A servo turns a robot's head through a pair of gears, and I need the small one. It has to be quiet, since the robot listens while it moves, and nobody will ever grease it.

The large gear is acetal, 45 teeth, module 1, 20 degree pressure angle, 8 mm wide. Its axis is 37.5 mm from the servo's. Measured from the outer face of the servo's disc horn, away from the servo, its teeth run from -1.2 to +6.8 mm.

The horn is 20 mm across and 2.5 mm thick, with four M3 threads on a 14 mm circle. The gear turns 75 degrees each way. The servo's overload clutch limits the torque to 1.3 N m. Make 150 a year.

Centres of 37.5 mm at module 1 leave 75 - 45 = 30 teeth. The clutch torque puts 1.3 / 0.015 = 87 N on them, or about 30 MPa at the root over the shared 8 mm, roughly half of what acetal yields at. Acetal runs dry, so it suits a gear that never gets grease. Against a partner of acetal it can squeak, so the pair's noise is to be tested.

The gear is 10 mm wide and overlaps its partner at both ends, so a small error in height costs no contact. The large gear starts 1.2 mm behind the horn's face. A seat 1.5 mm deep and 20.1 mm across therefore lets the teeth reach back over the horn, and centres the gear on it as well. Four 3.2 mm holes take the screws into the horn, and a 6 mm hole runs through the middle.

The blank is turned together with its seat, drilled in a jig, then hobbed. Thinning each tooth by 0.1 mm gives the backlash.

CAD program (CadQuery, mm):

```python
"""Pan pinion. z = 0 is its face away from the servo, and z runs towards the servo; the horn's outer face lies at z = 8.5."""

import math
import cadquery as cq

SPACER_PLAY = 0.1
MODULE = 1
PINION_TEETH = 30
BACKLASH = 0.1
PINION_W = 10
HORN_SEAT = 1.5
HORN_D = 20
HORN_PCD = 14
HORN_PILOT = 6
HORN_BOLT_D = 3.2


def ring_of(radius, count, start=0):
    """Points evenly round a circle."""
    return [(radius * math.cos(a), radius * math.sin(a)) for a in (math.radians(start + 360 * k / count) for k in range(count))]


HORN_HOLES = ring_of(HORN_PCD / 2, 4)


def gear_outline(teeth):
    """Involute teeth of 20 degrees, one of them on +x."""
    pitch, pressure = MODULE * teeth / 2, math.radians(20)
    base, root, tip = pitch * math.cos(pressure), pitch - 1.25 * MODULE, pitch + MODULE

    def flank(r, k, side):
        roll = math.acos(min(base / r, 1))
        half = (math.pi * MODULE / 2 - BACKLASH) / (2 * pitch) + math.tan(pressure) - pressure - math.tan(roll) + roll
        angle = 2 * math.pi * k / teeth + side * half
        return r * math.cos(angle), r * math.sin(angle)

    crests = ring_of(tip, teeth)
    valleys = ring_of(root, teeth, 180 / teeth)
    outline = cq.Workplane("XY").moveTo(*flank(root, 0, -1))
    for k in range(teeth):
        outline = (
            outline.threePointArc(flank(pitch, k, -1), flank(tip, k, -1))
            .threePointArc(crests[k], flank(tip, k, 1))
            .threePointArc(flank(pitch, k, 1), flank(root, k, 1))
            .threePointArc(valleys[k], flank(root, k + 1, -1))
        )
    return outline.close()


result = (
    gear_outline(PINION_TEETH)
    .extrude(PINION_W)
    .faces(">Z")
    .workplane(origin=(0, 0, PINION_W))
    .cboreHole(HORN_PILOT, HORN_D + SPACER_PLAY, HORN_SEAT)  # centres on the 20 mm disc horn
    .pushPoints(HORN_HOLES)
    .hole(HORN_BOLT_D)
)
```
